This board joins a robot's main deck to its sensor bar and carries the signals between them.
- Datum: middle of the axle, x sideways, y rearward (the nose is at negative y), mm.
- Rear: M3 screws at x ±25.3, y -8; 11 pin receptacles of 1.4 diameter at 2.54 pitch, y -11.1.
- Front: the sensor bar lies on top from y -114.3 forward. It is joined by ten 0.8 pins at 2.54 pitch, y -129.2, and by M3 screws at x ±7, y -120.2.
- A sensor lead with a plug 4.2 wide must pass down through the board just behind the bar, to a socket soldered underneath at y -120.4.
- Load: 30 N sideways at y -127.9. Struts above it brace it against vertical loads, but a battery squeezed under them presses it down with up to 25 N at y -56.
- Mass at the nose slows the robot's turns.
- Indoors; 200 a year.

It carries ten or so signals and a side load, so a 1.6 mm FR4 board does both jobs.

At the rear a head 58 mm wide puts an ear round each screw. The 50.6 mm between the screws resists the sideways knock. Forward of it the neck is only 20.8 mm wide, and 18.4 mm at its notches.

A slot 4.4 mm wide runs from y -24 to -114. It lets the 4.2 mm plug through and takes out about a gram. It also leaves two rails, 7 mm wide at the notches. With 30 N at the front, each rail bends under 15 N x 45 mm = 675 N mm, or 52 MPa. The pull and push between the rails add about 14 MPa, which FR4 carries easily. If the neck were hinged at its screws, the battery's 25 N would bend it under 25 N x 48 mm x 64 mm / 112 mm = 686 N mm, which adds 115 MPa in the two rails. All together that is about 180 MPa, and FR4 bears over 300.

The front widens to 26.4 mm under the bar, round the ten pins. Receptacle holes are 1.5 mm, pin holes 1 mm.

The model, in CadQuery:

```python
"""Neck board."""

import math
import cadquery as cq

SIDES = (1, -1)  # left, right
M3_HOLE = 3.2
STANDOFF_HOLE = 3.5
STANDOFF_X, STANDOFF_YS = 25.3, (-8, -30)  # rear, front
BOARD_T = 1.6
PITCH = 2.54
PIN_HOLE = 1
LINK_PINS = 11
LINK_Y = -11.1
RECEPTACLE_HOLE = 1.5
NECK_REAR, NECK_HEAD_Y, NECK_FLARE, NECK_EAR_R = -9.3, -17.5, 4, 3.7  # its head lies under the deck, with an ear under each rear standoff
NECK_X, NECK_WAIST_X = 10.4, 9.2
NECK_NOTCHES = [(-41, -62.4), (-75.3, -90.7), (-96, -105)]
LAP_Y, LAP_X, LAP_WIDEST_Y, NECK_FRONT = -114.3, 13.2, -127.8, -130.6  # where the sensor bar lies on it
SLOT_YS, SLOT_W = (-24, -114), 4.4
BAR_PINS = 10
BAR_PIN_Y = -129.2
NOSE_SCREW_AT = (7, -120.2)


def row(count, pitch=PITCH):
    """Evenly spaced places about zero."""
    return [(k - (count - 1) / 2) * pitch for k in range(count)]


def both_sides(*points):
    return [(side * x, y) for side in SIDES for x, y in points]


def mirrored(corners):
    return [(-x, y, r) for x, y, r in reversed(corners)]


def plate(corners):
    """A board-thick plate from corners (x, y, radius)."""
    body = cq.Workplane("XY").polyline([(x, y) for x, y, _ in corners]).close().extrude(BOARD_T)
    for radius in sorted({r for _, _, r in corners}):
        places = [(x, y) for x, y, r in corners if r == radius]
        body = (
            body.edges("|Z")
            .filter(lambda e: any(math.dist((e.Center().x, e.Center().y), p) < 0.01 for p in places))
            .fillet(radius)
        )
    return body


def header_pins(at, count, angle=0):
    """The pins of a header on its board, from pin 1."""
    return [(at[0] + u * math.cos(math.radians(angle)), at[1] + u * math.sin(math.radians(angle))) for u in row(count)]


REAR_STANDOFFS = both_sides((STANDOFF_X, STANDOFF_YS[0]))
LINK_HOLES, BAR_HOLES = header_pins((0, LINK_Y), LINK_PINS), header_pins((0, BAR_PIN_Y), BAR_PINS)


def neck_head():
    """The left corners of the neck's head."""
    inner, outer, ear = STANDOFF_X - NECK_EAR_R, STANDOFF_X + NECK_EAR_R, STANDOFF_YS[0] + NECK_EAR_R
    return [
        (inner, NECK_REAR, 1), (inner, ear, 3), (outer, ear, 3), (outer, NECK_HEAD_Y, 2),
        (NECK_X + NECK_FLARE, NECK_HEAD_Y, 2), (NECK_X, NECK_HEAD_Y - NECK_FLARE, 2),
    ]


def neck():
    step, half = NECK_X - NECK_WAIST_X, neck_head()
    for rear, front in NECK_NOTCHES:
        half += [(NECK_X, rear, 0.6), (NECK_WAIST_X, rear - step, 0.6), (NECK_WAIST_X, front + step, 0.6), (NECK_X, front, 0.6)]
    half += [(NECK_X, LAP_Y, 2), (LAP_X, LAP_WIDEST_Y, 2), (LAP_X, NECK_FRONT, 0.6)]
    slot = [(SLOT_W / 2, y, 1) for y in SLOT_YS]
    return plate(half + mirrored(half)).cut(plate(slot + mirrored(slot)))


board = neck()
for places, d in ((REAR_STANDOFFS, STANDOFF_HOLE), (both_sides(NOSE_SCREW_AT), M3_HOLE), (LINK_HOLES, RECEPTACLE_HOLE), (BAR_HOLES, PIN_HOLE)):
    board = board.faces(">Z").workplane(origin=(0, 0, 0)).pushPoints(places).hole(d)

result = board
```
